Under the X carriage of a marking machine hangs the short Y axis. This part connects them and carries the Y motor.

Datum: midway between the two Y end blocks, on the carriage's underside; x right, y rear.

- Carriage above: M4 threads at x ±21, y -28 and -16; 3 mm dowels standing out 4 mm at x ±12.5, y -22. It bears back to y 14.
- NEMA 17 motor on top at (0, 36), shaft down: 22 mm pilot, M3 threads 4.5 deep on a 31 mm square.
- End blocks below: M4 screws at x ±9, y ±49.
- Belt idler below on an M3 screw at (0, -36), sliding 6 mm inward and 1 outward.
- M3 screws from above: (-28, 23.25), (-28, 31.25), (27, 27), (27, 51).
- Room: x ±38, y ±60; moving parts pass 8.5 below the datum.
- Load: 200 N upward at x 10, y up to ±15.
- 500 a year.

With moving parts 8.5 mm below the carriage, a 6 mm plate leaves 2.5 mm clear, provided that no screw head stands out below. The carriage screws are therefore countersunk and the motor screws sunk 3.5 mm.

The load at y 15 puts 200 x 64 / 98 = 131 N on the rear block, 35 mm beyond the carriage. In a 66 mm wide section this gives 131 x 35 / 396 = 12 MPa, so 6061-T6 is ample. Thickness is settled by thread length and clearance.

The plate is milled from both sides, because seats lie on both. One dowel enters a reamed hole and places the plate. The other enters a slot 3.03 mm wide and 1 mm longer, which only stops rotation, so the dowels' spacing need not be exact.

The idler's slot runs from y -37 to -30. A pocket above it keeps the nut from turning, so the belt is tightened from below with one key.

The model, in OpenSCAD:

```openscad
// Y plate. Its underside lies on z = 0, so the datum, on the carriage's underside, is at z = 6.

$fn = 96;
eps = 0.01;

CLEARANCE_3 = 3.4;  // ISO 273 medium
CLEARANCE_4 = 4.5;
COUNTERBORE_3 = 6;
COUNTERSINK_4 = 9;  // ISO 10642
DOWEL_D = 3;
DOWEL_DEPTH = 4.3;
DOWEL_MOUTH = 3.6;
DOWEL_SLOT_W = DOWEL_D + 0.03;
DOWEL_FLOAT = 1;
REAM_STOCK = 0.2;
REAM_RUNOUT = 0.6;
LEAD_IN = 0.5;
MOTOR_HOLES = 31;
MOTOR_PILOT = 22;
MOTOR_CORNERS = [for (a = [-1, 1], b = [-1, 1]) [a * MOTOR_HOLES / 2, b * MOTOR_HOLES / 2]];
FLAG_T = 1.5;
X_MID = -22;
X_SENSOR_Y = 39;
X_CARRIAGE_TAPS = [for (a = [-1, 1], b = [-1, 1]) [a * 21, b * 6, 0]];
X_CARRIAGE_DOWELS = [for (s = [-1, 1]) [s * 12.5, 0, 0]];
X_FLAG_W = 10;
X_FLAG_HOLES = [8.5, 16.5];
Y_PLATE_W = 66;
Y_PLATE_L = 116;
Y_PLATE_T = 6;
Y_PLATE_CORNER = 3;
Y_PULLEY_Y = 36;
IDLER_SLACK = 6;  // the belt passes a flange with the idler 3.7 inward
IDLER_TAKE_UP = 1;
IDLER_SLOT_Y = (IDLER_SLACK - IDLER_TAKE_UP) / 2 - Y_PULLEY_Y;
NUT_POCKET = [5.7, 15, 2.6];
Y_BLOCK_Y = 49;
Y_BLOCK_HOLES = [for (s = [-1, 1]) [s * 9, 0, 0]];
X_FLAG_X = -(Y_PLATE_W - X_FLAG_W) / 2;
X_FLAG_Y = X_SENSOR_Y + FLAG_T / 2;
MAST_X = 36;
MAST_Y = 39;
MAST_HOLES = [9, 24];
Y_PLATE_MOTOR_HOLES = [for (p = MOTOR_CORNERS) [p[0], Y_PULLEY_Y + p[1], 0]];
Y_PLATE_MOTOR_SINK = 3.5;
Y_PLATE_CARRIAGE_HOLES = [for (p = X_CARRIAGE_TAPS) [p[0], X_MID + p[1], 0]];
Y_PLATE_DOWELS = [for (p = X_CARRIAGE_DOWELS) [p[0], X_MID + p[1], Y_PLATE_T]];
Y_PLATE_BLOCK_TAPS = [for (s = [-1, 1], p = Y_BLOCK_HOLES) [p[0], s * Y_BLOCK_Y, Y_PLATE_T]];
Y_PLATE_M3_TAPS = concat(
    [for (y = X_FLAG_HOLES) [X_FLAG_X, X_FLAG_Y - y, Y_PLATE_T]],
    [for (s = [-1, 1]) [MAST_X - MAST_HOLES[0], MAST_Y + s * MAST_HOLES[1] / 2, Y_PLATE_T]]
);
UP = [0, 0, 1];
DOWN = [0, 0, -1];
THROUGH = Y_PLATE_T + eps;


// Places on a face, their z pointing out of the face.
module facing(points, normal) {
    for (p = points)
        translate(p)
            rotate([normal == DOWN ? 180 : 0, 0, 0])
                children();
}

module drilled(points, normal, d, depth) {
    facing(points, normal)
        translate([0, 0, -depth])
            cylinder(d = d, h = depth + eps);
}

module counterbored(points, normal, d, bore, sink, depth) {
    drilled(points, normal, d, depth);
    drilled(points, normal, bore, sink);
}

module countersunk(points, normal, d, mouth) {
    depth = (mouth - d) / 2;
    facing(points, normal)
        translate([0, 0, -depth])
            cylinder(r1 = d / 2, r2 = mouth / 2 + eps, h = depth + eps);
}

module dowel_holes(points, normal) {
    drilled(points, normal, DOWEL_D - REAM_STOCK, DOWEL_DEPTH + REAM_RUNOUT);
    drilled(points, normal, DOWEL_D, DOWEL_DEPTH);
    countersunk(points, normal, DOWEL_D, DOWEL_MOUTH);
}

// In a top face. The hole places the piece; the slot points at it and only keeps the piece from turning
module dowel_hole_and_slot(hole, slot) {
    along = slot - hole;
    ends = [for (s = [-1, 1]) [s * DOWEL_FLOAT / 2, 0, 0]];
    dowel_holes([hole], UP);
    translate(slot)
        rotate([0, 0, atan2(along[1], along[0])]) {
            hull()
                drilled(ends, UP, DOWEL_SLOT_W, DOWEL_DEPTH);
            hull()
                countersunk(ends, UP, DOWEL_MOUTH - 2 * LEAD_IN, DOWEL_MOUTH);
        }
}

module rounded_rectangle(w, l, r) {
    offset(r = r)
        square([w - 2 * r, l - 2 * r], center = true);
}


difference() {
    linear_extrude(Y_PLATE_T)
        difference() {
            rounded_rectangle(Y_PLATE_W, Y_PLATE_L, Y_PLATE_CORNER);
            translate([0, Y_PULLEY_Y])
                circle(d = MOTOR_PILOT + 0.1);  // NEMA 17 face
            translate([0, IDLER_SLOT_Y])
                hull()
                    for (s = [-1, 1])
                        translate([0, s * (IDLER_SLACK + IDLER_TAKE_UP) / 2])
                            circle(d = CLEARANCE_3);
        }
    translate([0, IDLER_SLOT_Y, Y_PLATE_T - NUT_POCKET[2]])
        linear_extrude(NUT_POCKET[2] + eps)
            rounded_rectangle(NUT_POCKET[0], NUT_POCKET[1], 1.5);  // keeps the idler's nut from turning
    countersunk([[0, Y_PULLEY_Y, Y_PLATE_T]], UP, MOTOR_PILOT, MOTOR_PILOT + 2 * LEAD_IN);
    counterbored(Y_PLATE_MOTOR_HOLES, DOWN, CLEARANCE_3, COUNTERBORE_3, Y_PLATE_MOTOR_SINK, THROUGH);
    drilled(Y_PLATE_CARRIAGE_HOLES, DOWN, CLEARANCE_4, THROUGH);
    countersunk(Y_PLATE_CARRIAGE_HOLES, DOWN, CLEARANCE_4, COUNTERSINK_4);
    dowel_hole_and_slot(Y_PLATE_DOWELS[0], Y_PLATE_DOWELS[1]);
    drilled([Y_PLATE_DOWELS[0]], UP, DOWEL_D - REAM_STOCK, THROUGH);
    drilled(Y_PLATE_BLOCK_TAPS, UP, 4, THROUGH);
    drilled(Y_PLATE_M3_TAPS, UP, 3, THROUGH);
}
```
